Coolant must be kept out of the seam between a robot's wrist casting and the metal ring screwed on below it. Neither turns against the other. Both faces are 82 mm across outside. The casting's bore is 74.8 mm, and a 74 mm reducer flange passes through it. The ring stops on that flange, which leaves a 1 mm gap at the seam. The seal is pressed only by the ring and is put back after a repair. 500 are used a year.

The ring lands on metal, so the seal carries no clamping load and only has to fill a fixed 1 mm gap. Closed-cell silicone foam 1.5 mm thick is squeezed by a third. That takes up small errors in the gap, and the foam springs back when the joint is opened.

An O-ring would need a groove, and the face is only 3.6 mm wide. A flat washer uses all of that width. It is 82 mm outside, flush with both parts, and 74.8 mm inside, so it clears the reducer's flange by 0.4 mm all round and isn't pinched as the ring goes on. It is cut from sheet with a simple die.

The part in CadQuery (millimetres):

```python
"""Wrist ring gasket."""

import cadquery as cq

FOAM = 1.5
FLANGE = (74, 7, 64, 8, 3, 20)  # reducer: diameter, thickness, bolt circle, screws, thread, screw length
WRIST_RING = (2, 18, 82)

gasket = (
    cq.Workplane("XY")
    .circle(WRIST_RING[2] / 2)
    .circle(FLANGE[0] / 2 + 0.4)
    .extrude(FOAM)
)

result = gasket
```
